Two loose toy bones come with a robot puppy, for children of three and up to "feed" it, and each bone is made of two identical halves, so 400,000 halves are needed a year. A half mates only with its own twin, turned over end for end, on the bone's flat middle plane, and the pair must line up by itself and never come apart in a child's hands. The finished bone stays within 60 x 25 x 10 mm, has no sharp edges and should weigh only a few grams.

One moulding has to serve as both halves, so whatever sticks out at one end must find a hole at the other. A 2.3 mm peg stands 17 mm from the middle on one side and projects 2.2 mm. At the same distance on the other side is a 2.4 mm socket, 2.7 mm deep, in a 4.6 mm boss. Turned end for end, each peg meets the other half's socket, and glue round the rim makes the joint permanent.

The bone is about 50 mm long, 21 mm wide and 8 mm thick, and its outer edges are rounded by 3.2 mm. Solid plastic that thick would sink as it cools, so each half is an ABS shell with a 1.3 mm wall, open at the joint, and its shape suits a simple two-plate mould. With straight sides the peg, the boss and the socket would drag as the half is ejected, so each has 0.6 degrees of draft, and measures its 2.3, 4.6 or 2.4 mm at the joint plane. The peg, 4.9 mm long from the roof, tapers by 0.1 mm in all. The socket narrows at the same rate, so the peg keeps 0.1 mm of play all the way in.

A shallow crease, 0.35 mm deep, runs over each end between the knuckles so that it reads as a bone. It fades out both ways and leaves no undercut.

At this size the bone fits whole in the small-parts cylinder, which is 31.7 mm across and 25.4 to 57.1 mm deep, so a child under three could choke on it. A toy for three and up may hold such a part only if the pack carries the small-parts warning, so the pack's designer is asked to print it there before the bones are sold with the puppy.

The part in CadQuery (millimetres):

```python
"""Bone half."""

import math
import cadquery as cq

DRAFT = 0.6
POST = 4.6
TOE_R = 2.4
BONE = [(23.4, 0), (24.6, 3), (24.8, 6.5), (22.2, 10), (17.8, 10.2), (13.8, 7.4), (8, 5.7), (0, 5.4)]  # a quarter of its outline
BONE_T, BONE_ROUND, BONE_CREASE = 8, 3.2, (16, 0.35)  # the crease between two knuckles: where it begins, and its depth
BONE_WALL, BONE_PEG_X, BONE_PEG = 1.3, 17, 2.4


def polar(at, reach, angle):
    return (at[0] + reach * math.cos(math.radians(angle)), at[1] + reach * math.sin(math.radians(angle)))


LEAN = math.tan(math.radians(DRAFT))


def closed_spline(points, seam=3):
    """A smooth ring through the points, in two unequal edges so that a loft can't twist."""
    count = len(points)

    def way(k):
        return (points[(k + 1) % count] - points[k - 1]) * (2 / 3) - (points[(k + 2) % count] - points[k - 2]) * (1 / 12)

    return cq.Wire.assembleEdges([
        cq.Edge.makeSpline(
            [points[k % count] for k in range(a, b + 1)],
            tangents=[way(a) * (1 / step), way(b % count) * (1 / step)],
            parameters=[step * k for k in range(b - a + 1)],
            scale=False,
        )
        for a, b, step in ((0, seam, 1), (seam, count, 2))
    ])


def outline_ring(outline, inset, z=0):
    """A closed outline, given anticlockwise, moved inward and lifted."""
    points = [cq.Vector(x, y, z) for x, y in outline]
    inward = [
        cq.Vector(0, 0, 1).cross((points[(k + 1) % len(points)] - p).normalized() + (p - points[k - 1]).normalized()).normalized()
        for k, p in enumerate(points)
    ]
    return closed_spline([p + way * inset for p, way in zip(points, inward)])


def pillow(outline, flat, rise, radius, rim, wall=0.0):
    """A solid on that outline: a flat face at z = flat, an edge rounded over rise and radius, and a drafted side to z = rim."""
    way = math.copysign(1, rim - flat)
    arc = [(flat + way * (rise - (rise - wall) * math.cos(a)), radius - (radius - wall) * math.sin(a)) for a in (math.radians(11 * k) for k in range(9))]
    rings = [outline_ring(outline, inset + 2 * LEAN * abs(rim - z), z) for z, inset in arc]
    side = cq.Solid.makeLoft([rings[-1], outline_ring(outline, wall, rim)], True)
    return cq.Workplane(obj=cq.Solid.makeLoft(rings).fuse(side))


def post(at, d, root, tip):
    """A round boss, or the steel of a round well: d across at its tip, and wider toward its root by the draft."""
    height = abs(root - tip)
    return cq.Workplane(obj=cq.Solid.makeCone(
        d / 2, d / 2 + height * LEAN, height, cq.Vector(*at, tip), cq.Vector(0, 0, math.copysign(1, root - tip))
    ))


BONE_HALF = [*BONE, *((-x, y) for x, y in BONE[-2::-1])]
BONE_OUTLINE = [*BONE_HALF, *((x, -y) for x, y in BONE_HALF[-2:0:-1])]


def bone_body(wall=0.0):
    return pillow(BONE_OUTLINE, BONE_T / 2, BONE_ROUND, BONE_ROUND, -1 if wall > 0 else 0, wall)


def bone_crease():
    """It runs over the end, between the two knuckles, and fades out both ways."""
    (start, deep), heel = BONE_CREASE, (BONE[0][0] - BONE_ROUND, BONE_T / 2 - BONE_ROUND)
    line = cq.Workplane("XZ").spline([
        (start, BONE_T / 2 + TOE_R + 0.1),
        *(polar(heel, BONE_ROUND + TOE_R - deep, angle) for angle in (90, 60, 35)),
        polar(heel, BONE_ROUND + TOE_R + 0.4, 5),
    ])
    path = line.val()
    return cq.Workplane(cq.Plane(path.startPoint(), (0, 1, 0), path.tangentAt(0))).circle(TOE_R).sweep(line)


crease = bone_crease()

# Peg, boss and socket are drafted, and have their nominal diameters at the joint plane
peg = post((BONE_PEG_X, 0), BONE_PEG - 0.1 - 2 * 2.2 * LEAN, BONE_T / 2 - 1, -2.2)
boss = post((-BONE_PEG_X, 0), POST, BONE_T / 2 - 1, 0)
socket = post((-BONE_PEG_X, 0), BONE_PEG - 2 * (BONE_T / 2 - BONE_WALL) * LEAN, 0, BONE_T / 2 - BONE_WALL)

result = (
    bone_body()
    .cut(crease)
    .cut(crease.rotate((0, 0, 0), (0, 0, 1), 180))
    .cut(bone_body(BONE_WALL))
    .union(peg)
    .union(boss)
    .cut(socket)
)
```
